Two rods turn with a spinning, tilting cooking pot and lift its food so that it falls back. Design the rod; 600 are needed a year.

- Datum: the pot's axis, and the centre of the hub's rod sockets.
- Hub: 40 mm in diameter, with radial sockets 8.1 mm wide and 11 mm deep.
- Pot inside: a flat bottom 18.5 mm below the datum out to 45 mm radius, then a quarter round of 115 mm radius, then an upright wall at 160 mm radius.
- A blade, 24 mm wide, is welded to the rod from 96.5 to 186.5 mm up; its middle lies 146 mm from the axis.
- Food must pass between rod and pot without jamming.
- Worst load: 50 N sideways at the blade's middle, if one rod lifts the whole batch.
- Hot oil, acids and salt; food contact.

The rod should follow the pot at one even distance, so that nothing wedges in a narrowing gap. I bend 8 mm stainless 304 bar once: straight out from the hub to 45 mm radius, a quarter turn of 96.5 mm centre-line radius, then straight up. Its bend shares the pot's centre of curvature, which leaves 14.5 mm at the bottom, round the bowl and at the wall. With its middle 146 mm from the axis, the blade spoils this at the wall: its outer edge lies 158 mm from the axis and leaves only 2 mm over its 90 mm height, where food can't pass and small pieces can wedge. So I ask the blade's designer to set it 12.5 mm further in before any is welded on, its middle 133.5 mm from the axis; it then ends flush with the rod and leaves 14.5 mm too. The rod's shape suits this place, and the blade keeps its size. The model below holds only the rod, without the blade.

The inner end starts 12 mm from the axis, so 8 mm sit in the socket for the weld. The upper end stops level with the blade and supports it over its full 90 mm.

At the hub, 50 N on the blade in that place gives 5.7 N m of bending and 7.1 N m of twist, or 113 and 70 MPa. Combined that is about 166 MPa, under the roughly 205 MPa yield of soft 304. With the blade's middle at 146 mm, the bending would be 6.3 N m and the combined stress about 175 MPa. A jam could bend it.

The part in OpenSCAD (millimetres):

```openscad
// Stirring rod. z runs up the pot's axis; z = 0 lies 66.5 mm above the centre of the hub's rod sockets.

$fn = 240;
eps = 0.01;

POT_R = 160;
POT_Z = [-85, 200];
POT_FLAT = 45;
BOWL_R = POT_R - POT_FLAT;
BOWL_Z = POT_Z[0] + BOWL_R;
BLOCK_H = 12.5;
HUB_D = 40;
HUB_H = 12;
ROD_D = 8;
ROD_TOP = 120;
HUB_Z = POT_Z[0] + BLOCK_H;
ROD_R = BOWL_Z - HUB_Z - HUB_H / 2;
ROD_START = HUB_D / 2 - 8;

module stirrer() {
    translate([ROD_START, 0, BOWL_Z - ROD_R])
        rotate([0, 90, 0])
            cylinder(d = ROD_D, h = POT_FLAT - ROD_START + eps);

    translate([POT_FLAT, 0, BOWL_Z])
        rotate([90, 0, 0])
            rotate([0, 0, -90])
                rotate_extrude(angle = 90)
                    translate([ROD_R, 0])
                        circle(d = ROD_D);

    // the blade is welded on here; I ask for its outer edge to be flush with the rod
    translate([POT_FLAT + ROD_R, 0, BOWL_Z - eps])
        cylinder(d = ROD_D, h = ROD_TOP - BOWL_Z + eps);
}

stirrer();
```
